- Holds a folding parking stand at both ends of its 100 degree swing. Leaving either end should take about 0.8 N m.
- The stand's stem, 9.9 mm in diameter, turns in the middle. A hardened cross pin, 3 mm thick and 16 long, goes through it.
- A wave spring, 15 x 11 mm, presses the part against the pin with 80 N and lets it move along the stem.
- A flat ledge, 24 mm wide and 10.2 mm from the stem's axis, is there to stop it turning. Measured from a line parallel to the ledge's face, the pin stands at +50 degrees when folded and −50 when down.
- One per scooter, 20,000 a year; damp, no regular greasing.

A pin dropping into a notch gives the hold, so this can be a flat blank: C45, 1.5 mm thick, pierced and blanked in a progressive die. The pin rides on the notch edges under 80 N, so the plate is hardened, then blackened. Blackening alone would rust in the damp, so the plate is also oiled, and greased once when it is fitted.

Two notches cross the 10.2 mm bore at ±50 degrees. They are 1.9 mm wide, less than the pin, which therefore sinks only 0.34 mm and rests on both edges without play. The edges meet it at 39 degrees. With friction of 0.15, climbing out would take 80 N × tan 48° × 6.5 mm, 0.58 N m, if the plate slid freely. It doesn't: the torque presses it on the ledge, 9 mm from the axis, and as hard on the stem. Friction there raises the figure to 0.58 / (1 − 2 × 0.15 × tan 48° × 6.5 / 9), about 0.76 N m, which is close to the 0.8 asked. Notches 2.2 mm wide would meet the pin at 47 degrees and take about 1.1 N m, some 0.3 too much. The pin sinks 0.14 mm less than it would in those, so the stem's designer is asked to set its cross hole 0.14 mm further from the spring. Otherwise the spring is squeezed more, and presses with some 88 N. The notches are 18 mm long, so the pin's ends stay clear.

The 22 mm side lies 0.2 mm from the ledge. With the bore's 0.15 mm of play round the stem, the plate can turn only some 2 degrees. Both faces are alike, so it can't go in upside down.

The model, in build123d:

```python
"""Detent plate. It is the same from both sides."""

from build123d import *

STAND_SWING = 100  # past upright, so that the load holds it on its stop
DETENT_SIZE, DETENT_T, DETENT_R, DETENT_BORE, NOTCH_W, NOTCH_L = (22, 20), 1.5, 2, 10.2, 1.9, 18
PIN_ANGLE = STAND_SWING / 2

with BuildPart() as plate:
    with BuildSketch():
        RectangleRounded(*DETENT_SIZE, DETENT_R)
        Circle(DETENT_BORE / 2, mode=Mode.SUBTRACT)
        for angle in (PIN_ANGLE, -PIN_ANGLE):
            SlotOverall(NOTCH_L, NOTCH_W, rotation=angle, mode=Mode.SUBTRACT)
    extrude(amount=DETENT_T)

result = plate.part
```
